- Inner wall of an oil cooler: coolant flows through it, gearbox oil flows round it.
- It lies in a brass tube with a 17 mm bore, 394 long. Datum: the middle of that tube.
- Four loose corrugated brass sleeves fill the middle 320 mm of the gap. Their inner circle is 13.92 across, and they must end up clamped against the outer tube.
- Oil ports, 7 across, open through the outer tube at 175 either side and must stay clear.
- Both ends must be closed against the outer tube, tight at 3.4 MPa of oil.
- Coolant at up to 120 °C.
- One in each cooler, 30,000 a year.

The liner has to slip through the sleeves and then grip them, so it changes size in place. It starts as C260 brass tube, drawn and then annealed, 13.5 across with a 0.5 mm wall, which passes the sleeves with 0.2 a side. Once inside, it is expanded to 14 and presses them against the outer tube.

Its ends are expanded further, to 16.9, for a length of 10. That leaves 0.05 a side for solder and needs no separate end caps. The 25% stretch calls for a ductile brass and thins the ends to 0.4.

A cone 6 long leads up to each end. It starts at 181 from the middle, 2.5 past the edge of the oil port.

Oil squeezes the body from outside: 3.4 x 14 / (2 x 0.48) = 50 MPa, where annealed brass yields at about 100. A thin tube can also buckle. A round one of this size does so at 2 x 110,000 / (1 - 0.33²) x (0.48 / 13.52)³ = 11 MPa, three times the oil's pressure.

The model, in OpenSCAD:

```openscad
// Cooler liner. The inner tube, expanded in place: its length clamps the turbulators, its ends meet the shell, and it thins as it stretches.

$fn = 96;

BULGES = [[-199, 47], [151, 58]];  // room for the oil ports in the tank round the cooler: x from the tank's middle, length; only the spacing counts here
COOLER_D = 18;
COOLER_WALL = 0.5;
COOLER_OVER = 22;
// the liner as it goes in, and expanded against the turbulators
LINER_STOCK = 13.5;
COOLER_INNER_D = 14;
PORT_SPAN = BULGES[1][0] - BULGES[0][0];
COOLER_L = PORT_SPAN + 2 * COOLER_OVER;
CUFF_L = 10;
CUFF_CONE = 6;
SOLDER_GAP = 0.05;

r = COOLER_INNER_D / 2;
cuff = COOLER_D / 2 - COOLER_WALL - SOLDER_GAP;
end = COOLER_L / 2;

function reversed(list) = [for (i = [len(list) - 1 : -1 : 0]) list[i]];

// profile points: radius, position along the tube
outside = [[r, end - CUFF_L - CUFF_CONE], [cuff, end - CUFF_L], [cuff, end]];
half = concat(
    outside,
    [for (p = reversed(outside)) [p.x - COOLER_WALL * LINER_STOCK / 2 / p.x, p.y]]
);

module liner() {
    rotate([0, 90, 0])
        rotate_extrude()
            polygon(concat(half, [for (p = reversed(half)) [p.x, -p.y]]));
}

liner();
```
